One sheet of the inner stator core of a ten-pole servo motor. The core carries twelve coils and surrounds the rotor. All radii are from the shaft axis.

- Rotor: 48.1 mm in diameter, up to 6,000 rpm.
- Core length: 38.15 mm; peak torque 8.37 N m.
- Twelve finished coils slide on from outside, each with a clear width of 6.3 mm. Their feet sit 25.65 mm from the axis.
- Each coil frame has rails 4.7 to 6.5 mm either side of its tooth's centre line, reaching in to 24.8 mm along it.
- A separate outer yoke closes round the coils, whose tops are 33.5 mm from the axis.
- Low loss in alternating flux at working temperatures near 110 °C.
- 2,180,000 sheets a year.

Ten poles at 6,000 rpm make the flux alternate at 500 Hz, so eddy losses call for thin insulated sheet. I use 0.35 mm M270-35A, punched and bonded in the die; 109 sheets make the core.

The teeth are straight, 6.2 mm wide with no outer head, so a coil slides on with 0.1 mm to spare. They end at a radius of 34.4 mm, beyond the coils, and key into the yoke.

All twelve teeth stay joined at the bore by bridges 0.5 mm thick. This makes one ring to handle and keeps the 49 mm bore round, with 0.45 mm of air round the rotor. The bridges leak some flux, but they soon saturate and then act as open slots. Outside them, gaps 4.5 mm wide take the coil frames' rails. The shoes have flat backs 25.6 mm from the axis for the coils to sit against.

CAD program (CadQuery, mm):

```python
"""Tooth lamination."""

import math

import cadquery as cq

SHEET = 0.35
TEETH = 12
STATOR_BORE = 49
TOOTH_W = 6.2
SHOE = 25.6
TOOTH_TIP = 34.4
BRIDGE = 0.5
SLOT_OPENING = 4.5
TOOTH_ANGLES = [(k + 0.5) * 360 / TEETH for k in range(TEETH)]


def rounded_bars(length, width, radius, start_angle):
    bar = (
        cq.Workplane("XY")
        .box(length, width, SHEET, centered=(True, True, False))
        .edges("|Z")
        .fillet(0.3)
        .val()
    )
    return (
        cq.Workplane("XY")
        .polarArray(radius, start_angle, 360, TEETH)
        .eachpoint(lambda loc: bar.moved(loc), combine=False)
    )


def lamination():
    """Twelve teeth on a ring whose thin bridges saturate and so act as open slots."""
    teeth = rounded_bars(10, TOOTH_W, TOOTH_TIP - 5, TOOTH_ANGLES[0])
    slots = rounded_bars(4, SLOT_OPENING, STATOR_BORE / 2 + BRIDGE + 2, 0)
    bore = cq.Workplane("XY").circle(STATOR_BORE / 2).extrude(SHEET)
    return (
        cq.Workplane("XY")
        .polygon(TEETH, 2 * SHOE / math.cos(math.pi / TEETH))
        .extrude(SHEET)
        .union(teeth)
        .cut(slots)
        .cut(bore)
    )


result = lamination()
```
